A track sprocket's shaft needs its own bearings outside a robot's hull, because the track pulls on it with up to 6 kN, 97 mm out from the mounting face. Measured outward from that face, the wall behind has a 90 mm bore that continues into a gear reducer to -20 mm, with six M10 threads on a 124 mm circle in the reducer; the shaft carries two 32009 taper roller bearings (45 x 75 x 20 mm) at -19 to 1 mm and 37 to 57 mm, and a 55 x 75 x 8 mm seal outside them, and the sprocket's hub begins at 73 mm. The unit is drawn out through a 160 mm opening, works in mud and hose water, and 80 are needed a year.

The outline follows the interfaces and is round throughout, so it is turned, from 6061, and weighs about 1.1 kg. A 90 mm pilot, 19 mm long, centres it in the wall and carries an O-ring groove. The 150 mm flange, 14 mm thick, takes six M10 bolts and passes the 160 mm opening. The nose is 96 mm across and ends at 72 mm, 1 mm short of the hub. Where it leaves the flange, 6 kN at 83 mm gives at most 8 MPa, so aluminium is ample. Inside, a 68 mm land between the two seats holds the bearings' outer rings back to back, which spreads their support. The load stands still on those rings, so 0.02 mm of grip is enough. The outer bore runs on at the same size for the seal.

The part in CadQuery (millimetres):

```python
"""Bearing housing. Its axis is z, which points outward from the robot's middle; the mounting face lies at z = 293."""

import cadquery as cq

HUG = 0.02
HULL_X = 285
DOUBLER_T = 8
PILOT_D, FLANGE_D, FLANGE_T, FLANGE_PCD = 90, 150, 14, 124
FLANGE_X = HULL_X + DOUBLER_T
PILOT_GROOVE = HULL_X + 1.5
CUP_XS = (274, 330)
NOSE_X = 365
GROOVE_W = 2.8
GROOVE_DEEP = 1.6

inner, outer = CUP_XS
pilot_r = (PILOT_D - 0.05) / 2
groove_r = PILOT_D / 2 - GROOVE_DEEP
seat_r = (75 - HUG) / 2

housing = (
    cq.Workplane("XZ")
    .polyline([
        (pilot_r, inner),
        (pilot_r, PILOT_GROOVE),
        (groove_r, PILOT_GROOVE),
        (groove_r, PILOT_GROOVE + GROOVE_W),
        (pilot_r, PILOT_GROOVE + GROOVE_W),
        (pilot_r, FLANGE_X),
        (FLANGE_D / 2, FLANGE_X),
        (FLANGE_D / 2, FLANGE_X + FLANGE_T),
        (96 / 2, FLANGE_X + FLANGE_T),
        (96 / 2, NOSE_X),
        # seats for two 32009 cups and the seal
        (seat_r, NOSE_X),
        (seat_r, outer),
        (68 / 2, outer),
        (68 / 2, inner + 20),
        (seat_r, inner + 20),
        (seat_r, inner),
    ])
    .close()
    .revolve(360, (0, 0), (0, 1))
    .faces("<Z or >Z")
    .edges()
    .chamfer(1)
)

bolt_holes = (
    cq.Workplane("XY", origin=(0, 0, FLANGE_X))
    .polarArray(FLANGE_PCD / 2, 30, 360, 6)
    .circle(11 / 2)
    .extrude(FLANGE_T)
)

result = housing.cut(bolt_holes)
```
